The gas cartridge of a drone's net launcher sticks out behind the valve and needs a cover against knocks. Crews take it off by hand at every reload.

Datum: the valve's rear shoulder, 42 mm across, with lengths measured aft.

- Valve: a male M40 x 1 thread reaches 12 mm aft of the shoulder.
- Cartridge: 22 mm across, ending 98 mm aft.
- Gas: none in normal use. A leaking cartridge, or the 1.2 mm bleed hole beside it, must not build up inside until the cover bursts.
- Mass: it hangs behind the aircraft's centre, so keep it light.
- 12 a year, outdoors.

With no lasting pressure to hold, the wall can be as thin as the thread allows. The tube is 42 mm across, flush with the valve, and bored to 40 mm behind its M40 thread, which leaves 1 mm. It is turned from 6061-T6, with outside, bore and thread in one chucking so that the thin wall runs true.

It is 103 mm long with a closed end 2 mm thick, so 3 mm stay free behind the cartridge. A 1.5 mm chamfer takes the sharp corner off that end.

A 6 mm hole in the middle of the end is the vent. It has 25 times the area of the 1.2 mm bleed hole, so the pressure inside stays near a twenty-fifth of that behind the bleed hole, and soon falls.

The model, in OpenSCAD:

```openscad
// Tail tube. Covers the cartridge and screws onto the valve; behind the thread it is bored out to save weight. Origin: its mouth.

$fn = 96;

GUN_D = 42;
GUN_TAIL = -127;
VALVE_FROM = -24;
TAIL_THREAD = 40;
TAIL_END_T = 2;
TAIL_VENT = 6;
TAIL_L = VALVE_FROM - GUN_TAIL;

r = GUN_D / 2;
bore = TAIL_THREAD / 2;
vent = TAIL_VENT / 2;

module tube() {
    rotate_extrude()
        polygon([
            [vent, -TAIL_L],
            [r - 1.5, -TAIL_L],
            [r, 1.5 - TAIL_L],
            [r, -0.3],
            [r - 0.3, 0],
            [bore, 0],
            [bore, TAIL_END_T - TAIL_L],
            [vent, TAIL_END_T - TAIL_L]
        ]);
}

tube();
```
